Along both sides of a robot's floor track there is a gap between the steel beam and the carriage that runs over it. Chips and fingers get in there, beside the guide rail. We need a guard to close most of it.

- Heights are from the floor. The beam's outer face is flat and upright, and its top is at 196 mm.
- M6 threads in that face lie at 168 mm, three to each 1,200 mm of beam, 450 apart and centred.
- The carriage's underside passes at 287 mm. Its guide blocks pass 40 mm inboard of the beam's outer face.
- Brackets welded to the beam reach up to 145 mm.
- It carries only its own weight and the odd knock, and must come off without moving the carriage.
- The track is 7.2 m long and has two sides: 1,440 panels a year if each covers 1,200 mm.

Nothing loads this part, so 2 mm mild steel sheet is enough, laser-cut, folded once and painted. It is 1,198 mm long, which leaves 2 mm between neighbours on the 1,200 pitch.

The wall runs from 152 to 274 mm. It starts 7 mm above the beam's brackets and ends 13 mm under the carriage. That leaves 78 mm standing free above the beam, and a bare edge there would be floppy and sharp. The top is therefore folded inward into a lip, which stiffens the edge and covers part of the gap beside the rail. The lip ends 33 mm inboard of the beam's face, 7 mm short of the passing blocks.

The panel keeps out most chips, but it is no safeguard for fingers. The 13 mm under the carriage admits one, the blocks pass just 7 mm behind the lip, and ahead of the carriage the gap beside the rail lies open from above. A taller wall would not cure that: before the carriage runs, the track must stand inside a fence whose gate stops it when opened. Both are asked of the designer of the robot's cell: a fence 2 m high, outside all that the arm can reach with its tool and load, and a gate whose safety switch stops arm and carriage until they are reset from outside. The bare flange alone reaches 2.9 m from the arm's upright axis. The panel itself needs nothing more for them.

Three plain 6.6 mm holes take M6 button-head screws from outside, so a panel comes off wherever the carriage stands.

The model, in build123d:

```python
"""Side guard."""

from collections import namedtuple
from math import acos, sin, tan
from build123d import *

CLEARANCE = {3: 3.4, 4: 4.5, 5: 5.5, 6: 6.6, 8: 9, 10: 11, 12: 13.5, 16: 17.5, 20: 22}
COUNTERBORE = {5: 10, 6: 11, 8: 15, 10: 18, 12: 20, 16: 26, 20: 36}
BEAM_LENGTH = 3600
PANEL = BEAM_LENGTH / 3  # a length that the press brake takes
SHEET = 2
GUARD_Z, GUARD_LIP, GUARD_SCREW_Z, GUARD_PITCH = (152, 274), 34, 168, 450
X, Y, Z = Vector(1, 0, 0), Vector(0, 1, 0), Vector(0, 0, 1)
CUT = Mode.SUBTRACT


def facing(origin, normal, x_dir=None):
    """The plane through origin that looks along normal."""
    return Plane(origin, x_dir or (Y if abs(Vector(normal).X) > 0.99 else X), normal)


def row(count, pitch, middle=0):
    return [middle + pitch * (k - (count - 1) / 2) for k in range(count)]


def outline(points, radius=0):
    """A face from corners (x, y) or (x, y, corner radius)."""
    spots, stops = [Vector(*p[:2]) for p in points], []
    for k, p in enumerate(spots):
        r = points[k][2] if len(points[k]) > 2 else radius
        u, v = (spots[k - 1] - p).normalized(), (spots[(k + 1) % len(spots)] - p).normalized()
        half = acos(max(-1, u.dot(v))) / 2
        stops.append([p + u * (r / tan(half)), p + (u + v).normalized() * (r / sin(half) - r), p + v * (r / tan(half))] if r else [p])
    edges = []
    for here, ahead in zip(stops, stops[1:] + stops[:1]):
        edges += [Edge.make_three_point_arc(*here)] if len(here) > 1 else []
        edges.append(Edge.make_line(here[-1], ahead[0]))
    return upward(edges)


def upward(edges):
    """The face inside the edges, looking along +z."""
    face = Face(Wire(edges))
    return face if face.normal_at().Z > 0 else Face(Wire([e.reversed() for e in edges[::-1]]))


def slab(face, low, high, at=Plane.XY, taper=0, mode=Mode.ADD):
    """Extrudes a face from one height over the plane to another, narrowing by taper."""
    sketch = face.moved(at.offset(low).location)
    extrude(sketch if high > low else -sketch, abs(high - low), taper=taper, mode=mode)


Holes = namedtuple("Holes", "places d depth thread thread_depth pitch counterbore countersink ream", defaults=(0, 0, 0, 0, 0, False))


def clear(places, size, depth, counterbore=0, countersunk=False):
    return Holes(places, CLEARANCE[size], depth + 1, counterbore=counterbore and (COUNTERBORE[size], counterbore),
                 countersink=countersunk and round(2.24 * size + 0.4, 1))


Fold = namedtuple("Fold", "line t r length")


def folded(fold):
    line, sides = [Vector(*p) for p in fold.line], ([], [])
    ways = [(b - a).normalized() for a, b in zip(line, line[1:])]
    for p, u, v in zip(line, ways[:1] + ways, ways + ways[-1:]):
        normal, turn = Z.cross(u + v) / (1 + u.dot(v)), u.cross(v).Z
        for side, sign in zip(sides, (1, -1)):
            q = p + normal * (sign * fold.t / 2)
            side.append((q.X, q.Y, 0 if abs(turn) < 1e-6 else fold.r + fold.t * (turn * sign < 0)))
    slab(outline(sides[0] + sides[1][::-1]), -fold.length / 2, fold.length / 2, Plane.XZ)


GUARD_HOLES = row(3, GUARD_PITCH)


def punched(*patterns):
    """Plain holes through a sheet."""
    for h in patterns:
        add([Solid.make_cylinder(h.d / 2, h.depth).moved(place * Pos(0, 0, -h.depth)) for place in h.places], mode=CUT)


GUARD_FOLD = Fold([(SHEET / 2, GUARD_Z[0]), (SHEET / 2, GUARD_Z[1] - SHEET / 2), (SHEET / 2 - GUARD_LIP, GUARD_Z[1] - SHEET / 2)], SHEET, SHEET, PANEL - 2)
GUARD_FIXING = clear([facing((SHEET, y, GUARD_SCREW_Z), X).location for y in GUARD_HOLES], 6, SHEET)

with BuildPart() as p:
    folded(GUARD_FOLD)
    punched(GUARD_FIXING)

result = p.part
```
